We need 1,200 quadcopter arms a year, one shape for all four corners. The arm carries a motor 400 mm from the craft's centre, which is the datum. The motor pushes up with 80 N. It has a 20 mm pilot and four M4 screws on a 30 mm circle, at 45° to the arm.

Two flat plates clamp the root, out to 96 mm. Between them stand 5 mm dowels at 36 and 74 mm, and M4 bolts at 62 mm and at 86 mm, 8 mm either side. The four roots meet at the centre at 86° and 94° in turn. A screw head 6.4 mm across hangs into the root at 21.5 mm, 0.75 mm off the axis. An M3 post stands at 174 mm.

On top lie a plug 17 mm wide, from 190 to 228 mm, and a channel 16 mm wide, from 236 to 358 mm. Cost is tight.

A flat arm can be turned over, so one routed shape serves both hands. I chose 10 mm carbon and epoxy plate with 0/90 plies, one set along the arm. Phenolic laminate is cheaper but too soft, as the flex below shows.

The root is 30 mm wide, and its pointed end butts against its neighbours. Beyond the clamp the arm is 22 mm wide, tapering to 20 mm, which still carries the plug and channel. The highest stress is across the pair of bolt holes: 80 N x 314 mm / 360 mm³ = 70 MPa. The weak point is flex. A phenolic sheet, at 10 GPa, would give about 41 mm at the motor, which is too soft for free flight. The carbon plate, at about 60 GPa, flexes 41 mm x 10 / 60 = 7 mm. It costs more.

The dowel holes are reamed to 5.03 mm and locate the arm, while the bolts have 4.2 mm holes. A 7 mm slot, open at the root, clears the screw head. The motor pad is 34 mm wide, which leaves about 4 mm outside the screw holes.

The part in CadQuery (millimetres):

```python
"""Arm. Drawn for the front right corner; turned over, it fits the front left."""

import math
import cadquery as cq

DIAGONAL, ARM_ANGLE = 800, 47
REACH = DIAGONAL / 2
ARM_T = 10  # carbon and epoxy plate, 0/90 plies, one set along the arm
CLEAR = {2: 2.2, 2.5: 2.7, 3: 3.4, 4: 4.5}
QUARTERS = [(1, 1), (-1, 1), (-1, -1), (1, -1)]
ROOT_HALF, ROOT_START, ROOT_GAP = 15, 7, 0.1  # the roots butt against each other
ARM_EDGE = [(96, ROOT_HALF), (112, 11), (190, 11), (REACH - 38, 10), (REACH - 10, 17), (REACH + 12, 17), (REACH + 41, 2)]
ARM_BOLTS = [(62, 0), (86, 8), (86, -8)]  # along and across the arm
BOLT_HOLE = 4.2  # the bolts only clamp
ARM_DOWELS = [(36, 0), (74, 0)]
DOWEL_FREE = 5.03
STAR_R = 174
STACK, HEAD_ROOM = 30.5, 7  # the standard 30.5 mm FPV stack
CLAMP_R = 96
MOTOR_PCD = 30
ARM_BORE = 20.2


def fourfold(*points):
    return [(sx * x, sy * y) for sx, sy in QUARTERS for x, y in points]


def flipped(points, sx=1, sy=1):
    return [(sx * x, sy * y) for x, y in points]


MOTOR_HOLES = fourfold((MOTOR_PCD / 2 / math.sqrt(2),) * 2)

left, right = math.tan(math.radians(90 - ARM_ANGLE)), math.tan(math.radians(ARM_ANGLE))
root = [(ROOT_GAP + ROOT_HALF / right, -ROOT_HALF), (ROOT_GAP + ROOT_START, -ROOT_START * right),
        (ROOT_GAP + ROOT_START, ROOT_START * left), (ROOT_GAP + ROOT_HALF / left, ROOT_HALF)]
stack_r, stack_angle = STACK / math.sqrt(2), math.radians(45 - ARM_ANGLE)
stack_x, stack_y = stack_r * math.cos(stack_angle), stack_r * math.sin(stack_angle)

arm = (
    cq.Workplane("XY")
    .polyline(root + ARM_EDGE + flipped(ARM_EDGE[::-1], sy=-1))
    .close()
    .extrude(ARM_T)
    .edges("|Z")
    .edges(cq.selectors.BoxSelector((CLAMP_R / 2, -20, -1), (REACH + 20, 20, ARM_T + 1)))
    .fillet(20)
    .edges("|Z and >X")
    .fillet(2)
)
arm = (
    arm.faces(">Z")
    .workplane(origin=(0, 0, ARM_T))
    .pushPoints(ARM_BOLTS)
    .hole(BOLT_HOLE)
    .pushPoints(ARM_DOWELS)
    .hole(DOWEL_FREE)
    .pushPoints([(REACH + x, y) for x, y in MOTOR_HOLES])
    .hole(CLEAR[4])
    .pushPoints([(STAR_R, 0)])
    .hole(CLEAR[3])
    .pushPoints([(REACH, 0)])
    .hole(ARM_BORE)
    # room for the head of a stack screw
    .pushPoints([(0, stack_y)])
    .slot2D(2 * stack_x + HEAD_ROOM, HEAD_ROOM)
    .cutThruAll()
)

result = arm
```
